Input pinion of a planetary gear in a robot joint, driven by a hollow motor rotor. Stations run forward from the rotor's inner floor.

- Rotor: splined bore from −12.8 to 0 mm, with 24 involute spaces of module 0.5, shift +0.4, between 11.6 and 12.2 mm diameter.
- A sleeve, 12.2 mm bore and 2.7 mm long, stands on the floor round the part.
- Three planets: 39 teeth, module 0.5, 20°, shift −0.4, on a radius of 15.75 mm, from 3.1 to 10.1 mm. The ratio needs 24 teeth here.
- A 9 mm tube passes through at another speed.
- A bronze thrust face lies at 10.2 mm.
- Peak torque 5.9 N m, both ways, up to 2,958 rpm; greased.
- 1,500 a year.

Each planet takes 5,900 / (3 × 6) = 328 N from teeth of module 0.5, so the flanks must be hard and the core tough. The part is 16MnCr5, hobbed and case-hardened 0.12 mm deep.

Spline and gear share one tooth form, so a single hobbing pass cuts both from end to end. Behind 2.7 mm the teeth are turned down and ground to 12.18 mm to fit the rotor. The spline is engaged over 7.1 mm, and the step in front of it rests on the sleeve. Retaining compound keeps it in.

The bore is 9.4 mm, 0.2 mm clear of the tube all round. That leaves 0.87 mm below the tooth roots: hardened from both sides, about 0.6 mm of tough core remains. The case is so thin because of the teeth: 0.12 mm is about a quarter of their module, and a deeper case would make them brittle.

The teeth end at 10.0 mm, 0.2 mm short of the thrust face.

The model, in CadQuery:

```python
"""First sun. Its rear end is z = 0, 7.1 mm behind the rotor's inner floor; sizes that end in _AT are measured from 18.4 mm behind that floor."""

import math
import cadquery as cq

LENGTH = 56
EDGE = 0.3
SNUG = 0.02
PRESSURE_ANGLE = 20
WHEEL_FILLET = 0.38
M1 = 0.5
SUN1_Z = 24
SHIFT1 = 0.4
BACKLASH1 = 0.02
SUN1_AT, SUN1_TEETH_AT, SUN1_END_AT, TUBE_WAY = 11.3, 21.1, 28.4, 9.4
SPLINE1_D = 12.2
SUN1_SHANK = SPLINE1_D - SNUG


def polar(r, angle):
    return r * math.cos(math.radians(angle)), r * math.sin(math.radians(angle))


def spaced(count, start=0):
    return [start + 360 * k / count for k in range(count)]


def tip_d(module, teeth, shift=0):
    return module * (teeth + 2 + 2 * shift)


def flanks(module, teeth, shift, thinning, low, high, low_fillet):
    """Both involute flanks of every tooth between two radii, as points in order round the wheel; the first tooth points along x."""
    alpha, pitch_r = math.radians(PRESSURE_ANGLE), module * teeth / 2
    base_r = pitch_r * math.cos(alpha)
    at_base = (module * (math.pi / 2 + 2 * shift * math.tan(alpha)) - thinning) / (2 * pitch_r) + math.tan(alpha) - alpha

    def blend(rise, radius):
        rise = min(max(rise, 0), radius)
        return radius - math.sqrt(rise * (2 * radius - rise))

    def half_angle(r):
        roll = math.acos(min(base_r / r, 1))
        return math.degrees(at_base - math.tan(roll) + roll + blend(r - low, low_fillet) / r)

    shares = (0, 0.03, 0.09, 0.18, 0.3, 0.45, 0.6, 0.8, 1)
    radii = [low + (high - low) * share for share in shares]
    return [[polar(r, middle + side * half_angle(r)) for r in radii[::-side]] for middle in spaced(teeth) for side in (-1, 1)]


def wheel_flanks(module, teeth, shift, backlash):
    tip = tip_d(module, teeth, shift) / 2
    return flanks(module, teeth, shift, backlash, tip - 2.25 * module, tip + 0.1 * module, WHEEL_FILLET * module)


def toothed(flank_points):
    outline = cq.Workplane("XY").workplane(offset=-LENGTH).moveTo(*flank_points[0][0])
    for k, flank in enumerate(flank_points):
        if k:
            outline = outline.lineTo(*flank[0])
        outline = outline.spline(flank[1:], includeCurrent=True)
    return outline.close().extrude(2 * LENGTH)


SUN1 = (M1, SUN1_Z, SHIFT1, BACKLASH1)

blank = (
    cq.Workplane("XY")
    .circle(SUN1_SHANK / 2)
    .extrude(SUN1_TEETH_AT - SUN1_AT)
    .faces("<Z").edges().chamfer(EDGE)
    .faces(">Z").workplane()
    .circle(tip_d(*SUN1[:3]) / 2)
    .extrude(SUN1_END_AT - SUN1_TEETH_AT)
    .faces(">Z").edges().chamfer(EDGE)
    .faces(">Z").workplane()
    .hole(TUBE_WAY)
    .faces("<Z").edges(cq.selectors.RadiusNthSelector(0)).chamfer(0.2)
    .faces(">Z").edges(cq.selectors.RadiusNthSelector(0)).chamfer(EDGE)
)

result = blank.intersect(toothed(wheel_flanks(*SUN1)))
```
